This part closes the foot of a petrol blowtorch's pressure tank. The torch is turned over and filled through it. Heights are from the part's own lower edge.

- Fits a brass shell of 103.6 mm bore. The shell's rim is folded round the lower edge and 2 mm up its inner side.
- Carries a filler bushing at the centre: 25 mm shank, 30 mm flange above the sheet, 28 mm lip below.
- The bushing stands 9.8 mm above the sheet and must stay below the pump's end, at 42 mm.
- The filler plug hangs 23 mm below the sheet and must not pass the lower edge.
- Poured petrol must run to the filler hole.
- Holds 6 bar at proof, acting from above.
- Sealed to shell and bushing with soft solder.
- 4,000 a year.

Petrol has to run to the centre when the torch is upside down, so the bottom is a cone that rises into the tank at 31 degrees. The cone also carries the pressure. At 6 bar its hoop compression is about 0.6 x 51 / (1.2 x sin 31°) = 50 MPa, while a flat 1.2 mm disc would see about 840 MPa in bending.

I press it from 1.2 mm C260 brass, which forms well, solders easily and matches the shell. One thickness and no undercut keep it to a simple press tool.

The flat centre lies 28 mm up. The plug then ends 3.8 mm above the lower edge, and the bushing stays more than 4 mm under the pump. A straight skirt, 103.5 mm across, leaves a 0.05 mm solder gap all round and gives the shell's rim a plain edge to fold over. The centre hole is pierced at 25.1 mm, again for solder.

CAD program (CadQuery, mm):

```python
"""Tank bottom. Z = 0 is where the torch stands, 6 mm below this part's lower edge."""

import math
import cadquery as cq

SOLDER_GAP = 0.1
TANK_D = 106
TANK_T = 1.2
BOTTOM_T = 1.2
SEAM_Z = 6
SKIRT_H = 9
FUNNEL_Z = 34
FUNNEL_D = 40
FILLER_SEAT_D = 25
TANK_R = TANK_D / 2
SKIRT_R = TANK_R - TANK_T - SOLDER_GAP / 2
FUNNEL_BEND_R = 20
SKIRT_BEND_R = 5

thickness = BOTTOM_T
seat_r = (FILLER_SEAT_D + SOLDER_GAP) / 2

# Slope of the funnel below the horizontal, and the centres of the two bends
slope = math.atan2(FUNNEL_Z - SEAM_Z - SKIRT_H, SKIRT_R - FUNNEL_D / 2)
upright = math.pi / 2
funnel_bend = (
    FUNNEL_D / 2 - FUNNEL_BEND_R * math.tan(slope / 2),
    FUNNEL_Z - FUNNEL_BEND_R,
)
skirt_bend = (
    SKIRT_R - SKIRT_BEND_R,
    SEAM_Z + SKIRT_H - SKIRT_BEND_R * math.tan((upright - slope) / 2),
)


def on_bend(centre, radius, angle):
    """The point of a bend at an angle from the vertical, turning outward."""
    return (centre[0] + radius * math.sin(angle), centre[1] + radius * math.cos(angle))


funnel_under_r = FUNNEL_BEND_R - thickness
skirt_under_r = SKIRT_BEND_R - thickness

result = (
    cq.Workplane("XZ")
    # upper face, from the filler seat out to the seam
    .moveTo(seat_r, FUNNEL_Z)
    .lineTo(funnel_bend[0], FUNNEL_Z)
    .threePointArc(
        on_bend(funnel_bend, FUNNEL_BEND_R, slope / 2),
        on_bend(funnel_bend, FUNNEL_BEND_R, slope),
    )
    .lineTo(*on_bend(skirt_bend, SKIRT_BEND_R, slope))
    .threePointArc(
        on_bend(skirt_bend, SKIRT_BEND_R, (slope + upright) / 2),
        (SKIRT_R, skirt_bend[1]),
    )
    .lineTo(SKIRT_R, SEAM_Z)
    # lower face, back to the filler seat
    .lineTo(SKIRT_R - thickness, SEAM_Z)
    .lineTo(SKIRT_R - thickness, skirt_bend[1])
    .threePointArc(
        on_bend(skirt_bend, skirt_under_r, (slope + upright) / 2),
        on_bend(skirt_bend, skirt_under_r, slope),
    )
    .lineTo(*on_bend(funnel_bend, funnel_under_r, slope))
    .threePointArc(
        on_bend(funnel_bend, funnel_under_r, slope / 2),
        (funnel_bend[0], FUNNEL_Z - thickness),
    )
    .lineTo(seat_r, FUNNEL_Z - thickness)
    .close()
    .revolve(360, (0, 0, 0), (0, 1, 0))
)
```
